If the chain of a harvester's saw breaks or jumps, its loose end whips round the sprocket. Something must stand in its way. It hangs from the saw box's roof, and heights here are measured down from the roof's underside.

- The chain runs at 103 to 111 mm.
- The sprocket's axis is 107 mm away to the side. A hub that turns about the same axis reaches out 74 mm from it.
- The chain weighs 0.62 kg and runs at 39 m/s, so it carries about 470 J.
- The chain must not slip off the lower end.
- The roof is 10 mm thick, with a 13.5 mm hole that can be reached from above once the saw motor's cover is off.
- It will be damaged in use, and the driver must be able to change it.
- 60 a year.

A round post catches a chain from any side and gives it no edge to snag on. It is 28 mm in diameter, which leaves 19 mm to the turning hub. S355 suits it, because a tough steel bends under the blow where a hard one might snap.

At the lower end a collar 48 mm across and 8 mm thick keeps the chain from sliding off. Its upper face lies at 121 mm, 10 mm below the running chain, so the two don't touch in normal work. That makes the post 129 mm long.

The top is flat and has an M16 thread 24 mm deep. One M16 x 35 bolt of class 8.8 from above, on a wedge-lock washer, holds the post, and can be reached once the saw motor's cover is off. A second collar at the top, 48 mm across and 12 mm thick, gives the post a wide seat on the roof and still leaves 9 mm to the turning hub. With a plain top and an M12 bolt, the bolt would break before the post bends: an M12 bolt of class 8.8 breaks at 67 kN, and a plain post tips about the edge of its top, 13 mm from the bolt's axis, so the joint would hold 0.88 kNm at most, while that post takes 1.2 kNm to bend. The M16 bolt breaks at 125 kN, and the collar's edge lies 23 mm from its axis, so the joint holds over 2 kNm, and the post bends first, at about 1.1 kNm. The M16 bolt doesn't pass through the roof's 13.5 mm hole, so the roof's designer is asked to enlarge it to 17.5 mm. The whole piece is turned from bar in one set-up and then tapped. Whether it stands up to the full 470 J has to be shown by a test.

The model, in CadQuery:

```python
"""Chain catcher.

z = 0 is the underside of the saw box's roof and z runs up, so what the brief measures downward is negative here.
ROOF_Z and BAR_Z are the heights of that underside and of the chain's middle above the underside of the saw box's floor.
"""

import cadquery as cq

PITCH = {3: 0.5, 4: 0.7, 5: 0.8, 6: 1, 8: 1.25, 10: 1.5, 12: 1.75, 14: 1.5, 16: 2, 18: 1.5, 20: 2.5, 22: 1.5, 27: 2, 33: 2}  # 14, 18 and from 22: ISO 6149 ports
ROOF_Z = 257
BAR_Z = 150


def turned(profile):
    """A profile (radius, z) revolved about z."""
    return cq.Workplane("XZ").polyline(profile).close().revolve(360, (0, 0), (0, 1))


def tapped(d, depth):
    """A blind thread down from z = 0, with its core hole three pitches deeper."""
    core, floor = (d - PITCH[d]) / 2, depth + 3 * PITCH[d]
    return turned([(0, 0), (d / 2, 0), (d / 2, -depth), (core, -depth), (core, -floor), (0, -floor - 0.6 * core)])


length = ROOF_Z - BAR_Z + 22
part = turned([(0, 0), (23, 0), (24, -1), (24, -11), (23, -12), (14, -12), (14, 8 - length), (23, 8 - length), (24, 7 - length), (24, 1 - length), (23, -length), (0, -length)])
part = part.cut(tapped(16, 24))

result = part
```
